- Keeps hands from an engine fan on the left side of a cooling pack, and lets air in.
- Datum: the pack's centre line, the skid, and the front face of the left upright.
- That face has M8 nuts 382 mm from the centre line, at heights 175, 460 and 750. It ends 400 mm out.
- Fan blades: 590 mm circle centred 465 up, reaching 40 mm ahead of the face.
- A top guard ends 362 mm out. Its underside falls forward at 30° from 820 high, 5 mm ahead of the face. Its 2.5 mm skirt has its outer face 165 mm ahead and its lower edge at 639.
- ISO 13857: slots up to 8 mm wide need 20 mm to the blades, up to 10 mm need 80.
- Engine vibration, weather.
- 1,500 a year.

One sheet folded to a Z does the job. A flange lies on the upright, a panel runs forward 165 mm to line up with the skirt, and a 42 mm lip turns inward to stiffen the free edge. I use 2.5 mm S235, punched because the part is full of slots, then folded, welded to the top guard and powder coated.

The panel's outer face stands 362 mm out, flush with the top guard and 67 mm from the blades. Its 48 slots are 8 mm wide, which needs only 20 mm. The lip is more than 120 mm from the blades, so its six slots can be 10 mm wide.

The top edge is cut at 30° to meet the underside of the top guard, where the two are welded. The lip stops at 639, under the skirt, and widens there into a triangular corner. The panel, flange and lip start 15 mm above the skid. Three 9 mm holes take the M8 screws.

The low edge keeps an arm from passing under the guard. With the edge at 140 mm, the blades would be only 191 mm from it, where ISO 13857 asks for 850 even with a gap of 120. A gap of up to 20 mm needs 120 mm to the blades and gets 282; the 5 mm in hand are for play in the screw holes and an uneven skid.

This guard alone does not keep hands out. An arm can reach round the lip, whose free edge is 127 mm from the blades, so any space over 20 mm between lip and engine needs a front guard. I ask the set's designer for it, from the skid up to the skirt and with no gap over 20 mm; M8 screws with washers can hold it in the lip's slots. Behind the guard, the upright has an opening at the skid, 80 mm high and 240 mm long. An arm through it reaches the blades from below in about 250 mm, where 850 is needed, so I ask the upright's designer for a screwed cover over all of it. The fan must not run until both ways in are closed.

The part in FreeCAD (millimetres):

```python
"""Left side guard. Its origin lies on the skid, in line with the upright's front face, 362 mm left of the pack's centre line."""

import FreeCAD as App
import Part
from FreeCAD import Vector

WIDTH = 800
HEIGHT = 950
GUARD_T = 2.5
HOLE = 9  # clearance for M8
FLANGE_X, FLANGE_Z = 382, (175, 460, 750)  # screws in the flanges
FAN_Z = 465
SHROUD_H = 710
SHROUD_TOP = FAN_Z + SHROUD_H / 2
GUARD_X, REACH, SLOPE, SEAM = 362, 165, 30, 1
BROW_Y = -5
SKIRT_Z, GUARD_Z = 639, 15  # lower edges of top and side guards; a gap over 20 under the side guard would let an arm in
SLOT_L = 56
SLOT_W = 10
SLOT_WEB = 8
SLOT_PITCH = 21
LIP = 42
LIP_SLOT_X, LIP_SLOT_ROWS, GUSSET = 340, 6, (56, 68)
SIDE_SLOT_Z, SIDE_COLUMNS, SIDE_ROWS = 238, 6, 8
SIDE_SLOT_W = 8

t, row = GUARD_T, SLOT_L + SLOT_WEB
flange_end = GUARD_X - WIDTH / 2
inner, outer = t, 2 * t  # radii of the bends


def upright_slot(centre, width, across, depth):
    """Upright slot of length SLOT_L, its width along the unit vector across, extruded by the vector depth."""
    r = width / 2
    side, up, tip = across * r, Vector(0, 0, SLOT_L / 2 - r), Vector(0, 0, SLOT_L / 2)
    a, b = centre - side - up, centre - side + up
    c, d = centre + side + up, centre + side - up
    wire = Part.Wire([
        Part.LineSegment(a, b).toShape(),
        Part.Arc(b, centre + tip, c).toShape(),
        Part.LineSegment(c, d).toShape(),
        Part.Arc(d, centre - tip, a).toShape(),
    ])
    return Part.Face(wire).extrude(depth)


def line(x1, y1, x2, y2):
    return Part.makeLine(Vector(x1, y1, GUARD_Z), Vector(x2, y2, GUARD_Z))


up = Vector(0, 0, 1)
flange_bend = Vector(t - outer, -outer, GUARD_Z)
lip_bend = Vector(outer, outer - REACH, GUARD_Z)
profile = Part.Wire([
    line(flange_end, 0, t - outer, 0),
    Part.makeCircle(outer, flange_bend, up, 0, 90),
    line(t, -outer, t, t + inner - REACH),
    Part.makeCircle(inner, lip_bend, up, 180, 270),
    line(outer, t - REACH, LIP, t - REACH),
    line(LIP, t - REACH, LIP, -REACH),
    line(LIP, -REACH, outer, -REACH),
    Part.makeCircle(outer, lip_bend, up, 180, 270),
    line(0, outer - REACH, 0, -t - inner),
    Part.makeCircle(inner, flange_bend, up, 0, 90),
    line(-inner, -t, flange_end, -t),
    line(flange_end, -t, flange_end, 0),
])
guard = Part.Face(profile).extrude(Vector(0, 0, SHROUD_TOP - SEAM - GUARD_Z))

above = Part.makeBox(HEIGHT, HEIGHT, HEIGHT, Vector(-HEIGHT / 2, -HEIGHT / 2, -t / 2))
above.rotate(Vector(0, 0, 0), Vector(1, 0, 0), SLOPE)
above.translate(Vector(0, BROW_Y, SHROUD_TOP + t / 2))
guard = guard.cut(above)

# the lip ends under the skirt
guard = guard.cut(
    Part.makeBox(4 * LIP, 4 * t, HEIGHT, Vector(t / 2 - 2 * LIP, -REACH - 2 * t, SKIRT_Z))
)

side_slots = [
    upright_slot(
        Vector(-t, -REACH / 2 + (i - (SIDE_COLUMNS - 1) / 2) * SLOT_PITCH, SIDE_SLOT_Z + j * row),
        SIDE_SLOT_W,
        Vector(0, 1, 0),
        Vector(2 * t, 0, 0),
    )
    for i in range(SIDE_COLUMNS)
    for j in range(SIDE_ROWS)
]
# start the side slots clear of the wall and run them past it
for slot in side_slots:
    slot.translate(Vector(t / 2, 0, 0))
flange_holes = [
    Part.makeCylinder(HOLE / 2, 4 * t, Vector(GUARD_X - FLANGE_X, -2 * t, z), Vector(0, 1, 0))
    for z in FLANGE_Z
]
guard = guard.cut(side_slots + flange_holes)

gusset = Part.Face(Part.makePolygon([
    Vector(LIP, -REACH, SKIRT_Z),
    Vector(LIP, -REACH, SKIRT_Z - GUSSET[1]),
    Vector(LIP + GUSSET[0], -REACH, SKIRT_Z),
    Vector(LIP, -REACH, SKIRT_Z),
])).extrude(Vector(0, t, 0))
lip_slots = [
    upright_slot(
        Vector(GUARD_X - LIP_SLOT_X, -REACH - t, SIDE_SLOT_Z + i * row),
        SLOT_W,
        Vector(1, 0, 0),
        Vector(0, 3 * t, 0),
    )
    for i in range(LIP_SLOT_ROWS)
]
result = guard.fuse(gusset).cut(lip_slots).removeSplitter()
Part.show(result)
```
